Two keys on the top of a robot vacuum cleaner pass a finger's push down to small switches on a circuit board far below. Heights run from the tip of the switch's plunger, which is 3.5 mm across and moves 0.3 mm; the switch's body begins 5.5 mm below that tip. The cover over it is 2 mm thick, from 17.4 to 19.4 mm, with a 14.5 mm hole on the same axis. Under the cover the room is 18 mm wide, and the second key is 20 mm away. The board is fitted first and the cover is lowered over the keys, so they must stand up by themselves and must not fall out later. Allow for a rough push of 30 N. The yearly number is 200,000.

A stem pressed onto the plunger lets the key stand by itself while the cover comes down. Its bore is 4 mm deep and 0.025 mm under the plunger's size half way up. It tapers, from 0.01 mm over that size at the foot to 0.06 mm under it at the top. The stem is slit, and its halves spread toward the foot, so it grips only at the top of the bore. The bore's end rests on the plunger's tip and helps to keep the key upright. The foot stays 1.5 mm above the switch's body, so the 0.3 mm of travel is free.

The head is 14 mm across, with 0.25 mm of clearance round it. Its rim stands 0.6 mm above the cover and the middle is 0.3 mm lower, so a finger finds it. A flange of 16.8 mm under the cover is wider than the hole, so the key cannot come out. It lies 0.5 mm below the cover and does not rub.

I choose PC for its toughness. The stem's thinnest ring, 5.6 mm outside and 3.5 mm inside, is slit and sees 3 MPa at 30 N. Its shoulder on the plunger's tip sees 18 MPa for a moment, of the 60 MPa or so at which PC yields. The press fit loads the stem for good: where the bore is 0.06 mm under, a whole ring would be stretched with about 25 MPa, and PC bears only some 14 MPa for years without cracking. A parallel bore of 3.475 mm would leave about 12 MPa, but a plunger only 0.005 mm over its size would take that past 14 MPa. So the stem has a slit 2 mm wide, right across it and from the foot 13 mm up, which the mould forms without a slide. The slit's edges ride on the plunger, which bends the two halves apart by 0.05 mm each, 8 mm below the slit's round end, with about 6 MPa (3 x 2400 MPa x 0.05 x 1.1 / 8²). A plunger 0.05 mm over its size makes that 11 MPa, and one 0.05 mm under is still gripped at the top of the bore. Halves left by a slit of 0.8 mm would clasp the plunger further round, and it would wedge them apart by up to 0.11 mm each, with up to 15 MPa. The head is a shell about 1.5 mm thick and the stem is cored to near the top. The stem's wall is still 1.8 mm where it meets the face, twice the 0.9 mm (60% of the face) that leaves no mark, so a faint ring can sink into the visible face. The mould gives that face a fine matt texture, which hides it.

CAD program (FreeCAD, mm):

```python
"""Button. It is pressed onto its switch's plunger, and the cover comes down over it.

Heights run from the floor under the robot; the plunger's tip is at KEY_TOP, 60.6.
The mould gives the visible face a fine matt texture.
"""

import math
import FreeCAD as App
import Part
from FreeCAD import Vector

LEAD_IN = 0.3  # at the mouths of bores and seats
TOP = 80
BUTTON_D = 14
BOARD = 1.6
BOARD_Z = 50


def tan(angle):
    return math.tan(math.radians(angle))


def spun(*points):
    """A profile (radius, height) turned about the upright through the origin."""
    outline = [Vector(x, 0, z) for x, z in (*points, points[0])]
    return Part.Face(Part.makePolygon(outline)).revolve(Vector(0, 0, 0), Vector(0, 0, 1), 360)


def cored(d, mouth, end):
    """A hole that is d across half way up, and opens toward its mouth."""
    length = end - mouth
    spread = length * tan(0.5) / 2
    return Part.makeCone(d / 2 + spread, d / 2 - spread, length, Vector(0, 0, mouth))


def lead_in(d, mouth, size=LEAD_IN):
    """Chamfer of a hole that runs up from its mouth."""
    return Part.makeCone(d / 2 + size, d / 2 - 0.1, size + 0.1, Vector(0, 0, mouth))


KEY_TOP, PLUNGER_D, KEY_GRIP = BOARD_Z + BOARD + 9, 3.5, 4
SLIT_W, SLIT_L = 2, 13  # parts the stem into halves that spring onto the plunger

r, foot = BUTTON_D / 2, KEY_TOP - KEY_GRIP
half, end = SLIT_W / 2, foot + SLIT_L

# The slit opens a little toward the foot, to leave the mould, and has a round end
a = Vector(-half - 0.1, -4, foot - 0.1)
b = Vector(half + 0.1, -4, foot - 0.1)
c = Vector(half, -4, end - half)
d = Vector(-half, -4, end - half)
slit = Part.Wire([
    Part.LineSegment(a, b).toShape(),
    Part.LineSegment(b, c).toShape(),
    Part.Arc(c, Vector(0, -4, end), d).toShape(),
    Part.LineSegment(d, a).toShape(),
])

part = spun((0, foot), (2.8, foot), (3.05, TOP - 1.2), (r - 1.5, TOP - 1.2), (r - 1.45, TOP - 3.8), (r + 1.4, TOP - 3.8), (r + 1.4, TOP - 2.5),
            (r, TOP - 2.5), (r, TOP + 0.1), (r - 0.5, TOP + 0.6), (r - 3, TOP + 0.3), (0, TOP + 0.3))
part = part.cut(cored(PLUNGER_D - 0.025, foot, KEY_TOP))
part = part.cut(cored(2.6, KEY_TOP, TOP - 1.6))
part = part.cut(lead_in(PLUNGER_D, foot))
part = part.cut(Part.Face(slit).extrude(Vector(0, 8, 0)))

result = part
Part.show(result)
```
